- Closes the electronics tub of a robotic mower and carries its controls; 20,000 a year. Hosed, IPX5.
- Datum, mm: x from centreline, y from rear axle (forward negative), z from ground.
- Tub rim, z 140, half outline: (70,-364) (74,-316) (160,-312) (160,-258) (122,-226) (122,50) (84,60) (84,104). A 3 mm sponge cord on it is squeezed to 2.15.
- Tub bosses, z 136: (±52,-373) (±169,-285) (±131,-205) (±131,-125) (±131,-45) (±70,113).
- Height spindle: 12 mm, in a 21 mm chimney at y -194, O-ring at z 185. Dial plate at z 198, screws at x ±25; 5 mm detent ball 19 behind the spindle.
- Keypad at z 205: four keys at y -66, pitch 19; display 74 × 20 at y -92; board holes 92 × 46 about y -82.
- Stop button: 16.6 mm stem at y -12, travel 4. A 4 mm pin, driven into the button from behind, ends at y -3, z 214 with the button up.
- Hall sensors below: (±132,-287) (0,-304) (17,0).
- Rain electrodes: (±6,32). Shell socket: 14 mm at (62,-297). Breather: 12 mm vent membrane, glued over a 5 mm hole at (-50,80).
- Bump buffers: (±104,-308), z 177.5, 245 N each, rearward.

The lid has to keep hose water out while a spindle, keys and a stop button work through or over it. I mould it in PC-ABS with a 3.5 mm wall, in three tiers at 168, 198 and 205 mm, so that each control gets its height without tall bosses.

The edge forms a channel over the cord and reaches 4 mm below the rim, so a jet can't strike the seal directly. The screw lugs stand outside the channel, and no screw pierces the seal. Small nibs hold the cord while the lid is turned over.

A sleeve slides over the chimney and its O-ring. The detent's pocket is blind. The stop button runs in a tower on the closed roof, and a slot in its rear wall drains it and is the button's upper stop.

Each buffer sits in a slotted wall on two gussets, 2 mm thick and 21 mm deep. A push of 245 N, 9.5 mm above the roof, gives them about 8 MPa.

The part in FreeCAD (millimetres):

```python
"""Lid."""

import math
import FreeCAD as App
import Part
from FreeCAD import Vector

BUMP_MAGNET = (0, -304, 172)
SCREW, SMALL = 4.2, 2.9  # thread-forming screws
PILOT = {SCREW: 3.3, SMALL: 2.3}
CLEAR = {SCREW: 4.8, SMALL: 3.4}
BOSS = {SCREW: 8.4, SMALL: 6}
PCB = 1.6
WALL = 3.5
RIM_Z = 140
TUB_PLAN = [(70, -364, 12), (74, -316, 12), (160, -312, 16), (160, -258, 16), (122, -226, 20), (122, 50, 14), (84, 60, 12), (84, 104, 12)]
LID_Z, DECK_Z, PLINTH_Z = 168, 198, 205  # the three tiers of the lid
LID_DECK, PLINTH = [(92, -286, 24), (92, 54, 24)], [(60, -118, 14), (60, 44, 14)]
LIP_Z = 136
CORD_ROOM = 2.15
CORD_NIBS = [(8, 9.25), (12.05, 13.3)]  # inward from each lid screw: they keep the cord in its channel while the lid is turned over
LID_SCREWS = [(52, -373), (169, -285), (131, -205), (131, -125), (131, -45), (70, 113)]
SHELL_HOLE = (62, -297)
SHELL_PLUG = (14, 22)
BREATHER = (-50, 80)
SWIVEL = (136, -287)
DIAL_Y = -194
SPINDLE_D = 12
CHIMNEY = (21, 184, 188)
PLATE_T = 2.5
DETENT_R = 19
DETENT_BALL = 5
DETENT_SPRING = 14
PLATE_SCREW_R = 25
STOP_AT, STOP_STEM, STOP_TOWER_Z, STOP_MAGNET = (0, -12), 16.6, 235, (17, 0)  # its stem slides in a tower on the lid
STOP_PIN, STOP_PIN_AT = (4, 20), (17, 214)  # driven in from behind, it runs in a window of the tower; y of its head, and z
KEY_D, SWITCH_H, KEY_GAP = 14, 9.5, 0.2  # the film spans a hole over each switch
WINDOW = (74, 20, 5)
WINDOW_Y = -92
KEY_Y = -66
KEY_PITCH = 19
RAIN_PIN = (6, 32)
BOARDS = {  # size, hole pitch
    "main": ((130, 120), (116, 108)), "display": ((100, 54), (92, 46)), "loop": ((108, 34), (64, 24)),
    "hall": ((40, 20), (32, 0)), "light": ((96, 27), (86, 0)),
}
DISPLAY_AT = (0, -82, PLINTH_Z - KEY_GAP - SWITCH_H - PCB)
HALL_SENSOR, HALL_Z = 5, (156.5, 193.5)  # the sensor lies ahead of the board's middle; heights under the lid's lowest and highest tier
HALL_AT = [(x, y + HALL_SENSOR, z) for x, y, z in [*((s * (SWIVEL[0] - 4), SWIVEL[1], HALL_Z[0]) for s in (1, -1)), (*BUMP_MAGNET[:2], HALL_Z[0]), (*STOP_MAGNET, HALL_Z[1])]]
POSTS = [(104, -347, 35, 98), (114, 88, 125, 84)]  # posts that carry the mower's outer shell: x, y; the last two values aren't used here
FLOAT = 8
SOCKET_D = 17
BUFFER, BUFFER_Z = (16, 20, 8, 3), 177.5  # head, its length, neck and its length: in a bump, the shell's tubes round its two front posts meet them after the float, and the two buffers take 1.1 J in 4.5 mm


def both(half):
    """An outline from its left half, counter-clockwise."""
    return half + [(-p[0], *p[1:]) for p in half[::-1] if p[0]]


def pairs(points):
    return [(s * p[0], *p[1:]) for p in points for s in (1, -1)]


def grid(at, pitch):
    return sorted({(at[0] + sx * pitch[0] / 2, at[1] + sy * pitch[1] / 2) for sx in (1, -1) for sy in (1, -1)})


def rectangle(x0, x1, y0, y1, r=0):
    return [(x0, y0, r), (x1, y0, r), (x1, y1, r), (x0, y1, r)]


def outline(corners, z=0.0, inset=0.0):
    """A wire through counter-clockwise corners (x, y, radius), moved inward by inset."""
    runs = []
    for a, b, c in zip(corners[-1:] + corners[:-1], corners, corners[1:] + corners[:1]):
        u = Vector(b[0] - a[0], b[1] - a[1], 0).normalize()
        v = Vector(c[0] - b[0], c[1] - b[1], 0).normalize()
        turn = math.atan2(u.cross(v).z, u.dot(v))
        if abs(turn) < 1e-6:
            continue
        tip = Vector(b[0], b[1], z) + Vector(-u.y - v.y, u.x + v.x, 0) * (inset / (1 + u.dot(v)))
        r = max(b[2] - math.copysign(1, turn) * inset, 0.3) if len(b) > 2 and b[2] else 0
        leg = r * math.tan(abs(turn) / 2)
        runs.append([tip - u * leg, tip + (v - u).normalize() * (r / math.cos(turn / 2) - r), tip + v * leg] if r else [tip])
    edges = []
    for run, after in zip(runs, runs[1:] + runs[:1]):
        if len(run) > 1:
            edges.append(Part.Arc(*run).toShape())
        edges.append(Part.LineSegment(run[-1], after[0]).toShape())
    return Part.Wire(edges)


def prism(corners, z0, z1, inset=0.0, draft=1.0, edge=0.0, true_at=None, on=App.Placement()):
    """The outline drawn from z0 to z1, narrowing by its draft; it is true to size at z0 or true_at. edge rounds the far end."""
    lean, start = math.tan(math.radians(draft)) * math.copysign(1, z1 - z0), z0 if true_at is None else true_at
    if draft:
        solid = Part.makeLoft([outline(corners, z, inset + (z - start) * lean) for z in (z0, z1)], True, True)
    else:
        solid = Part.Face(outline(corners, z0, inset)).extrude(Vector(0, 0, z1 - z0))
    if edge > 0:
        solid = solid.makeFillet(edge, [e for e in solid.Edges if all(abs(v.Z - z1) < 1e-4 for v in e.Vertexes)])
    return solid.transformed(on.toMatrix())


def post(at, z0, z1, d, draft=0.75):
    """A round boss or core pin from z0 to z1, d across at z1 and wider at its root."""
    height, base = abs(z1 - z0), Vector(at[0], at[1], min(z0, z1))
    if not draft:
        return Part.makeCylinder(d / 2, height, base)
    root = d / 2 + height * math.tan(math.radians(draft))
    return Part.makeCone(root, d / 2, height, base) if z1 > z0 else Part.makeCone(d / 2, root, height, base)


def hole(at, z0, z1, d):
    return post(at, z0, z1, d, 0)


def rib(a, b, z0, z1, t=1.8, draft=0.6):
    """A rib from a to b in plan, t thick at its free edge z1."""
    n = Vector(a[1] - b[1], b[0] - a[0], 0).normalize() * (t / 2)
    return prism([(p[0] + s * n.x, p[1] + s * n.y) for p, s in ((a, -1), (b, -1), (b, 1), (a, 1))], z0, z1, draft=draft, true_at=z1)


def section(points):
    """A face from (radius, height) corners, for a revolve about z."""
    return Part.Face(Part.makePolygon([Vector(r, 0, z) for r, z in points + points[:1]]))


SIDE = App.Placement(Vector(0, 0, 0), App.Rotation(Vector(1, 1, 1), 120))  # (y, z) drawn along x
FRONT = App.Placement(Vector(0, 0, 0), App.Rotation(Vector(1, 0, 0), 90))  # (x, z) drawn along -y


def mirrored(solids):
    return [*solids, *(s.mirror(Vector(0, 0, 0), Vector(1, 0, 0)) for s in solids)]


def toward_wall(at, by):
    """From a lid screw, so far toward the tub's wall."""
    x, y = at
    return (x, y + math.copysign(by, -y - 100)) if abs(x) < 100 else (x - math.copysign(by, x), y)


def lid_body(inset=0.0):
    """The lid as a solid, or the room in it."""
    i, foot = inset, LIP_Z - bool(inset)
    tiers = [prism(both(TUB_PLAN), foot, LID_Z - i, 3.4 + i, 1.5, 5 - i, LIP_Z), prism(both(LID_DECK), LID_Z - 8, DECK_Z - i, i + 4, 3, 5 - i), prism(both(PLINTH), DECK_Z - 6, PLINTH_Z - i, i, 10, 5 - i)]
    return tiers[0].fuse(tiers[1:])


def hall_screws(at):
    """The Hall boards lie across the mower, their plugs to the rear."""
    return grid(at, BOARDS["hall"][1])


KEYS = [((k - 1.5) * KEY_PITCH, KEY_Y) for k in range(4)]
PLATE_SCREWS = [(s * PLATE_SCREW_R, DIAL_Y) for s in (1, -1)]
DETENT_AT = (0, DIAL_Y + DETENT_R)
DETENT_Z = DECK_Z + PLATE_T  # centre of the detent ball
BUFFERS = pairs([(POSTS[0][0], POSTS[0][1] + SOCKET_D / 2 + 2.45 + FLOAT + BUFFER[1])])  # the back of each head


def stop_window():
    """The slot in the tower's rear wall: it drains the tower, and its top is the button's upper stop."""
    half = STOP_PIN[0] / 2 + 0.15
    slot = [(-half, PLINTH_Z), (half, PLINTH_Z), (half, STOP_PIN_AT[1] + STOP_PIN[0] / 2, half - 0.1), (-half, STOP_PIN_AT[1] + STOP_PIN[0] / 2, half - 0.1)]
    return prism(slot, -STOP_AT[1] - 6, -120, draft=0, on=FRONT)


def buffer_bracket(x, y):
    """A wall on two gussets, with a slot that takes a buffer's neck from above.."""
    _, _, neck, t = BUFFER
    top, r = BUFFER_Z + 10, neck / 2
    side = prism([(y, LID_Z - 3), (y + 22, LID_Z - 3), (y + 22, LID_Z + 1), (y + t, top - 1), (y, top - 1)], -150, 150, draft=0, on=SIDE)
    gussets = [rib((u, y + 1), (u, y + 22), LID_Z - 3, top, 2).common(side) for u in (x - 9, x + 9)]
    slot = prism([(x - r, BUFFER_Z - r, r - 0.1), (x + r, BUFFER_Z - r, r - 0.1), (x + r + 0.3, top + 1), (x - r - 0.3, top + 1)], 2 - y, -y - t - 2, draft=0, on=FRONT)
    return [prism(rectangle(x - 12, x + 12, y, y + t, 1), LID_Z - 3, top, draft=0.55, true_at=BUFFER_Z).cut(slot), *gussets]


plan, under = both(TUB_PLAN), DECK_Z - WALL
lid = lid_body()
lid = lid.fuse(prism(plan, LIP_Z, RIM_Z + CORD_ROOM + 2.7, -2.4))  # channel for the cord seal
lid = lid.fuse([post(at, LIP_Z, LIP_Z + WALL, 11) for at in pairs(LID_SCREWS)] + [rib(at, toward_wall(at, 8), LIP_Z, LIP_Z + WALL, 10) for at in pairs(LID_SCREWS)])
lid = lid.fuse(post(STOP_AT, PLINTH_Z - 1, STOP_TOWER_Z, STOP_STEM + 4.8, 0.6).cut([post(STOP_AT, STOP_TOWER_Z + 1, PLINTH_Z, STOP_STEM + 0.3, 0.6), stop_window()]))
lid = lid.fuse(mirrored(buffer_bracket(*BUFFERS[0])))
lid = lid.cut([lid_body(WALL), prism(plan, LIP_Z - 1, RIM_Z + CORD_ROOM, -0.3, 0.6).cut(prism(plan, RIM_Z + 5, LIP_Z - 2, 3.6, 0.6))])
lid = lid.fuse([rib(toward_wall(at, a), toward_wall(at, b), RIM_Z + CORD_ROOM + 1, RIM_Z + 0.3, 3) for at in pairs(LID_SCREWS) for a, b in CORD_NIBS])

# bosses under the roof
studs = [(at, PLINTH_Z, DISPLAY_AT[2] + PCB) for at in grid(DISPLAY_AT, BOARDS["display"][1])]
studs += [(at, LID_Z if z < LID_Z else PLINTH_Z, z + PCB) for *spot, z in HALL_AT for at in hall_screws(spot)]
lid = lid.fuse([post(at, roof - 2, z, BOSS[SMALL]) for at, roof, z in studs] + [post(at, under + 1, under - 7.5, BOSS[SMALL]) for at in PLATE_SCREWS])
lid = lid.fuse([post((0, DIAL_Y), under + 1, CHIMNEY[1] - 4, CHIMNEY[0] + 4.4, 0.5), post(DETENT_AT, under + 1, DETENT_Z - DETENT_BALL / 2 - DETENT_SPRING - 2, DETENT_BALL + 4)])
lid = lid.fuse([post(at, PLINTH_Z - 2, PLINTH_Z - 8, 6.5) for at in pairs([RAIN_PIN])])
lid = lid.fuse(mirrored([rib((LID_DECK[0][0] - 5, y), (TUB_PLAN[4][0] - 6, y), LID_Z - 2, LID_Z - 7.5) for y in range(-220, 40, 35)]) + [rib((7 - LID_DECK[0][0], y), (LID_DECK[0][0] - 7, y), under + 1, under - 7) for y in (-260, -228, -145)])

cuts = [hole(at, z - 1, roof - 1.2, PILOT[SMALL]) for at, roof, z in studs] + [hole(at, DECK_Z + 1, under - 5.5, PILOT[SMALL]) for at in PLATE_SCREWS]
cuts += [hole(at, LIP_Z - 1, LIP_Z + 4, CLEAR[SCREW]) for at in pairs(LID_SCREWS)]
r, mouth = CHIMNEY[0] / 2, CHIMNEY[1] - 4  # the sleeve slides over the chimney and its O-ring
bore = section([(0, mouth), (r + 1, mouth), (r + 0.22, mouth + 1.6), (r + 0.1, under), (0, under)])
cuts += [bore.revolve(Vector(0, 0, 0), Vector(0, 0, 1), 360).translated(Vector(0, DIAL_Y, 0))]
cuts += [hole((0, DIAL_Y), under - 1, DECK_Z + 1, SPINDLE_D + 1), hole(DETENT_AT, DECK_Z + 1, DETENT_Z - DETENT_BALL / 2 - DETENT_SPRING, DETENT_BALL + 0.3)]
cuts += [post(at, PLINTH_Z + 1, PLINTH_Z - 4, KEY_D) for at in KEYS] + [hole(at, PLINTH_Z - 9, PLINTH_Z + 1, 3.1) for at in pairs([RAIN_PIN])]
window = rectangle(-WINDOW[0] / 2, WINDOW[0] / 2, WINDOW_Y - WINDOW[1] / 2, WINDOW_Y + WINDOW[1] / 2, WINDOW[2])
cuts += [prism(window, PLINTH_Z - 4, PLINTH_Z, draft=0), prism(window, PLINTH_Z - 1, PLINTH_Z + 1, -2.7, 0)]
cuts += [hole(SHELL_HOLE, LID_Z - 4, LID_Z + 1, SHELL_PLUG[0]), hole(BREATHER, LID_Z - 4, LID_Z + 1, 5)]
lid = lid.cut(cuts)

result = lid.removeSplitter()
Part.show(result)
```
